Ten cables leave a closed terminal box at the end of a robot track, and this part is the wall they leave through. Chips and coolant mist must stay out.

The box is a length of steel tube, 250 × 150 mm outside with 5 mm walls and 10 mm outer corners. The part closes one end for good. Take the box's centre as datum.

Four M5 screws hold the whole box to pillars at x ±108, y ±55. The cable glands have an M16 × 1.5 thread and a 20 mm hexagon, and seal on a flat face. They sit at y 25 for x 65, 35, 5, −25, −55 and −85, and at y −25 for x 65, 35, −25 and −85.

Load is only the pull of the cables. We need 120 a year.

A flat plate does this job. It is S235, like the tube it is welded to, and laser cut with its holes.

The outline is 245 × 145 mm with 7.5 mm corners. It covers half the thickness of the tube's wall and leaves a 2.5 mm step all round, where the weld can lie without standing out from the box.

At 5 mm thick the plate takes the glands' threads itself: 5 / 1.5 gives just over three turns, enough for a gland that only has to grip a cable and press its seal. That saves ten lock nuts inside a closed box. The glands' closest spacing is 30 mm, against 23 mm across the corners of a hexagon.

The four M5 screws pass through plain clearance holes, with their heads outside where a driver reaches them.

The part in CadQuery (millimetres):

```python
"""Gland plate. The box's centre lies at x -37, y 135. The outer face, where the glands and the screws go in, is the lower one, at z -75."""

import cadquery as cq


def corners(across_x, across_y, x=0, y=0):
    return [(x + i * across_x / 2, y + j * across_y / 2) for i, j in ((1, 1), (-1, 1), (-1, -1), (1, -1))]


CLEARANCE = 5.5  # M5

TRAY_X = -47
SOCKET_AT = [(TRAY_X + 60 * k, 135) for k in (1, 0, -1)]  # two for power, one for signals
INLET_BOX = (250, 150, 10)
INLET_BOX_AT = (TRAY_X + 10, SOCKET_AT[0][1])
INLET_WALL = 5
INLET_DEEP = 70
INLET_LID = 5
INLET_PILLARS, GLAND_PATTERN, CABLE_GLAND = corners(216, 110, *INLET_BOX_AT), corners(30, 50), 16
GLANDS_AT = [(x + u, y + v) for (x, y), count in zip(SOCKET_AT, (4, 3, 3)) for u, v in GLAND_PATTERN[:count]]

width, height, radius = INLET_BOX

result = (
    cq.Workplane("XY", origin=(*INLET_BOX_AT, -INLET_DEEP - INLET_LID))
    .rect(width - INLET_WALL, height - INLET_WALL)
    .extrude(INLET_LID)
    .edges("|Z")
    .fillet(radius - INLET_WALL / 2)
    .copyWorkplane(cq.Workplane("XY", origin=(0, 0, -INLET_DEEP)))
    .pushPoints(INLET_PILLARS)
    .hole(CLEARANCE)
    .pushPoints(GLANDS_AT)
    .hole(CABLE_GLAND)
)
```
